- Purpose: hold a 200 W servo motor crosswise in a robot's wrist fork, and set the tension of its belt.
- Datum: the motor's axis, x toward the driven pulley, 129 mm away.
- Motor: 60 mm square flange, Ø50 spigot, four 4.5 mm holes on Ø70. It hangs through a window under the plate.
- Seat: a milled pocket, x from −65 to +50 mm, 67 mm wide. M4 threads at x = −54 and +40 mm, each 20 mm to either side.
- Belt pull: 168 N at the motor's peak torque, along x. At least 3 mm of adjustment in all.
- The motor's pulley begins 5.3 mm from its flange.
- Closed, dry space under a cover. 400 a year.

The pocket almost draws the outline: a rectangle of 111.5 × 64 mm with 7 mm corners. It keeps 1.5 mm free at each side and at the front and 2 mm at the back, so the plate can shift while the belt is set.

The 5.3 mm below the pulley allow 4.76 mm steel plate. In S235 that gives the motor's four M4 screws enough thread, so they need no nuts. The blank is laser-cut, the spigot hole then milled from 49.2 to 50 mm, and the plate zinc-plated.

Four slots, 4.8 mm wide with 4 mm of travel, lie along x over the fork's threads; the pocket leaves 3.5 mm of it. The belt goes on slack; the plate is drawn back and its screws tightened on washers that bridge the slots. Shared among four screws, 168 N is 42 N each, which friction holds easily.

The model, in FreeCAD:

```python
"""Bend motor plate."""

import math
import FreeCAD as App
import Part
from FreeCAD import Vector

PLATE = 4.76

# An AC servo motor
SERVO_200 = {"frame": 60, "spigot": 50, "circle": 70, "screw": 4}
BELT_PITCH = 3
BELT_TEETH = 110
BEND_TEETH = 24
BEND_BELT = BELT_PITCH * (BELT_TEETH - BEND_TEETH) / 2
BELT_SLOT = 4  # travel of a motor plate
FORK_POCKET = (-194, -79, 67, 8)
BEND_PLATE_SCREWS = (-183, -89, 20)
Z = Vector(0, 0, 1)


def ring(circle, count, start=0):
    """Points on a bolt circle: so many, evenly spaced."""
    angles = [math.radians(start + 360 * k / count) for k in range(count)]
    return [Vector(circle / 2 * math.cos(a), circle / 2 * math.sin(a), 0) for a in angles]


def slot(center, travel, width, thick):
    """A slot along x, its length given between the centres of its ends."""
    h, r = travel / 2, width / 2
    a, b = center + Vector(-h, -r, 0), center + Vector(h, -r, 0)
    c, d = center + Vector(h, r, 0), center + Vector(-h, r, 0)
    edges = [
        Part.LineSegment(a, b).toShape(),
        Part.Arc(b, center + Vector(h + r, 0, 0), c).toShape(),
        Part.LineSegment(c, d).toShape(),
        Part.Arc(d, center + Vector(-h - r, 0, 0), a).toShape(),
    ]
    return Part.Face(Part.Wire(edges)).extrude(Z * thick)


BEND_SLOTS = [Vector(x + BEND_BELT, way * BEND_PLATE_SCREWS[2], 0) for x in BEND_PLATE_SCREWS[:2] for way in (-1, 1)]

back = FORK_POCKET[0] + BEND_BELT + 2
front = FORK_POCKET[1] + BEND_BELT - 1.5
half = SERVO_200["frame"] / 2 + 2
thick = PLATE

blank = Part.makeBox(front - back, 2 * half, thick, Vector(back, -half, 0))
corners = [e for e in blank.Edges if e.BoundBox.ZLength > thick / 2]
blank = blank.makeFillet(7, corners)

cuts = [Part.makeCylinder(SERVO_200["screw"] / 2, thick, p) for p in ring(SERVO_200["circle"], 4, 45)]
cuts.append(Part.makeCylinder(SERVO_200["spigot"] / 2, thick))
cuts += [slot(p, BELT_SLOT, 4.8, thick) for p in BEND_SLOTS]

result = blank.cut(cuts)
Part.show(result)
```
